- Job: shields the gap round a robot's turning tool spindle, and holds a setting pin that fixes the spindle's zero angle.
- Datum: the underside of the wrist's floor, z downward.
- A fixed reducer case of 133 mm reaches down to z = 3.
- The spindle, 124 mm across, turns from z = 9 to 79. Screws under its lower end must stay reachable.
- The spindle's setting hole, 6 mm, lies at z = 35, at 255° round the axis.
- Load: only knocks and the pin's light side force.
- Powder dust falls and drifts here.
- 120 a year.

Nothing here needs more than a piece of tube. S235 tube with a 6 mm wall is sawn to 50 mm and welded under the floor.

The case sets the bore. It reaches 3 mm into the skirt at 133 mm, so the inside is 134 mm. That is only 0.5 mm a side, and a tube's outside alone may be 1% out, or 1.5 mm. So the seam runs round the outside, and after welding the skirt's top 5 mm are bored to 134 mm, in line with the floor's bore. The inside leaves 5 mm round the spindle, enough for a weldment's scatter while still covering the gap. The outside comes to 146 mm.

The length covers the setting hole with 12 mm to spare below its edge, yet ends 29 mm above the spindle's lower face, where the screws go in.

One radial 6 mm hole, 35 mm from the floor, lines up with the spindle's at the zero angle. It is drilled and reamed after welding, set from the floor's bore, underside and dowel holes: drilled before, 1 mm of weld scatter would turn the zero by 0.8° or keep the pin out. The 6 mm wall guides the pin over a length equal to its diameter.

CAD program (CadQuery, mm):

```python
"""Wrist skirt."""

import cadquery as cq

WRIST_FLOOR = -100
SKIRT_D, SKIRT_LENGTH = 146, 50
TOOL_ZERO_PIN, TOOL_ZERO_ANGLE, TOOL_ZERO_Z = 6, 255, -135  # a pin through the skirt into the spindle masters the tool axis

pin_hole = (
    cq.Workplane("YZ", origin=(SKIRT_D / 2, 0, WRIST_FLOOR - TOOL_ZERO_Z))
    .circle(TOOL_ZERO_PIN / 2)
    .extrude(-8)
    .rotate((0, 0, 0), (0, 0, 1), TOOL_ZERO_ANGLE)
)

skirt = (
    cq.Workplane("XY")
    .circle(SKIRT_D / 2)
    .circle((SKIRT_D - 12) / 2)
    .extrude(SKIRT_LENGTH)
    .cut(pin_hole)
)

result = skirt
```
